Cover the motor and brake at the top of a robot's vertical axis. Datum: the axis plate's lower edge, centreline and front face.

- The plate is 75.3 mm wide, with M3 threads in both edges, 4 mm behind the face, at heights 168 and 198.
- The motor is 42.3 mm square, centred 15 mm right at height 191, and can shift 1.5 mm up or down. With its brake it ends 88 mm behind the face.
- The front cover is 78 mm wide and 215 mm high. Its side walls reach behind the face only up to height 151.6.
- A cable gland, M12, enters from the rear, 22 mm left at height 188.
- A cable clip takes an M3 screw on top, 13 mm left and 47 mm behind.
- A cable arm fixes inside the left wall with two M3 screws at height 172, 65 and 81 mm behind.

The motor runs warm and needs air. The hood is visible; 300 a year.

The hood continues the front cover's outline, so it is 78 mm wide and tops out at 215 mm. It is 1.2 mm steel DC01, laser cut, bent and painted white.

Four faces are needed: top, two sides and rear. The front is closed by the plate and the front cover, and the bottom stays open for air. That alone isn't enough: warm air rises, and under a closed top it would stay round the whole motor. So the left wall, where there is the most room beside the motor, has ten upright slots of 4 x 20 mm as an outlet, from height 188 to 208, the first 16 mm behind the face and the others at 7 mm pitch; there they clear the arm and the bend. The sides start at 152 mm, just above the front cover's walls, and slip over the plate with 0.15 mm each side.

A depth of 92 mm leaves 2.8 mm behind the brake. Above the motor there is 1.65 mm at mid adjustment, but only 0.15 mm at the very top of it. The 3.4 mm holes let the hood sit 0.2 mm low on its M3 screws, so there it can touch the motor: keep the motor at least 0.5 mm below the top of its travel. That leaves 0.65 mm. The screws are only 30 mm apart in height, so the hood can also tilt, and hang 0.4 x 52 / 30 = 0.7 mm low at the motor's rear end, 52 mm behind them: hold it level while they are tightened.

The rear wall has a 12.2 mm hole for the gland. The top takes a clinch nut for the clip, and the left wall has clearance holes for the arm.

The part in CadQuery (millimetres):

```python
"""Motor hood."""

import cadquery as cq

CLEARANCE = {2.5: 2.9, 3: 3.4, 4: 4.5, 5: 5.5, 6: 6.6}
CLINCH_HOLE = {3: 4.2, 4: 5.4}
COVER_T = 1.2
SEAM = 0.4
MGN12H_HEIGHT = 13
SLIDE_T = 8  # thickness of the carriage behind the axis plate
BEAM_FACE_Y = 326
PAD_H = 12
GLAND_HOLE = 12.2
CARRIAGE_Z = PAD_H + MGN12H_HEIGHT
ARM_H = 7
Z_PLATE_Z = 223
Z_PLATE_T = 8
Z_FACE_Y = BEAM_FACE_Y - CARRIAGE_Z - SLIDE_T - ARM_H - Z_PLATE_T
Z_COVER_W = 78
Z_COVER_H = 215
HOOD_Y, HOOD_DEPTH, GLAND_AT = 152, 92, (-22, 188)
HOOD_VENT, HOOD_VENT_Y, HOOD_VENT_Z = (20, 4), 198, [-16 - 7 * k for k in range(10)]  # upright slots in the left wall let the warm air out
EYE_Y = 325
EYE_SCREW = 13
HOOD_SCREW_Y = (168, 198)
CABLE_ARM_SCREWS = [(343, 395), (359, 395)]


def block(xs, ys, zs):
    """A box between two x, two y and two z."""
    return cq.Workplane("XY", origin=(xs[0], ys[0], zs[0])).box(
        xs[1] - xs[0], ys[1] - ys[0], zs[1] - zs[0], centered=False
    )


def make_motor_hood():
    """Covers the vertical axis's motor and its brake; air enters below and leaves by the slots. From the axis plate's lower edge,
    centreline and front face, x runs right, y up and z to the front."""
    t, bend = COVER_T, 2 * COVER_T
    w, top, back = Z_COVER_W / 2, Z_COVER_H, -HOOD_DEPTH

    # top and side walls
    hood = (
        cq.Workplane("XY", origin=(0, 0, back + bend))
        .moveTo(-w, HOOD_Y)
        .lineTo(-w, top - bend)
        .tangentArcPoint((-w + bend, top), relative=False)
        .lineTo(w - bend, top)
        .tangentArcPoint((w, top - bend), relative=False)
        .lineTo(w, HOOD_Y)
        .lineTo(w - t, HOOD_Y)
        .lineTo(w - t, top - bend)
        .tangentArcPoint((w - bend, top - t), relative=False)
        .lineTo(-w + bend, top - t)
        .tangentArcPoint((-w + t, top - bend), relative=False)
        .lineTo(-w + t, HOOD_Y)
        .close()
        .extrude(HOOD_DEPTH - bend)
    )
    # the side walls reach past their bends, up to the seam
    for xs in ((-w, -w + t), (w - t, w)):
        hood = hood.union(block(xs, (HOOD_Y, top - bend), (back + t + SEAM, 0)))

    # back wall, folded off the top
    fold = (
        cq.Workplane("YZ")
        .moveTo(HOOD_Y, back)
        .lineTo(top - bend, back)
        .tangentArcPoint((top, back + bend), relative=False)
        .lineTo(top, 0)
        .lineTo(top - t, 0)
        .lineTo(top - t, back + bend)
        .tangentArcPoint((top - bend, back + t), relative=False)
        .lineTo(HOOD_Y, back + t)
        .close()
        .extrude(w - bend, both=True)
    )
    hood = hood.union(fold).union(block((-w, w), (HOOD_Y, top - bend), (back, back + t)))

    left = cq.Workplane("YZ", origin=(-w, 0, 0))
    vents = left.pushPoints([(HOOD_VENT_Y, z) for z in HOOD_VENT_Z]).slot2D(*HOOD_VENT).extrude(t)
    arm = (
        left.pushPoints([(z - Z_PLATE_Z, Z_FACE_Y - y) for y, z in CABLE_ARM_SCREWS])
        .circle(CLEARANCE[3] / 2)
        .extrude(t)
    )
    sides = (
        left.pushPoints([(y, -Z_PLATE_T / 2) for y in HOOD_SCREW_Y])
        .circle(CLEARANCE[3] / 2)
        .extrude(Z_COVER_W)
    )
    gland = cq.Workplane("XY", origin=(*GLAND_AT, back)).circle(GLAND_HOLE / 2).extrude(t)
    eye = (
        cq.Workplane("XZ", origin=(-EYE_SCREW, top, Z_FACE_Y - EYE_Y))
        .circle(CLINCH_HOLE[3] / 2)
        .extrude(t)
    )
    return hood.cut(vents).cut(sides).cut(gland).cut(eye).cut(arm)


result = make_motor_hood()
```
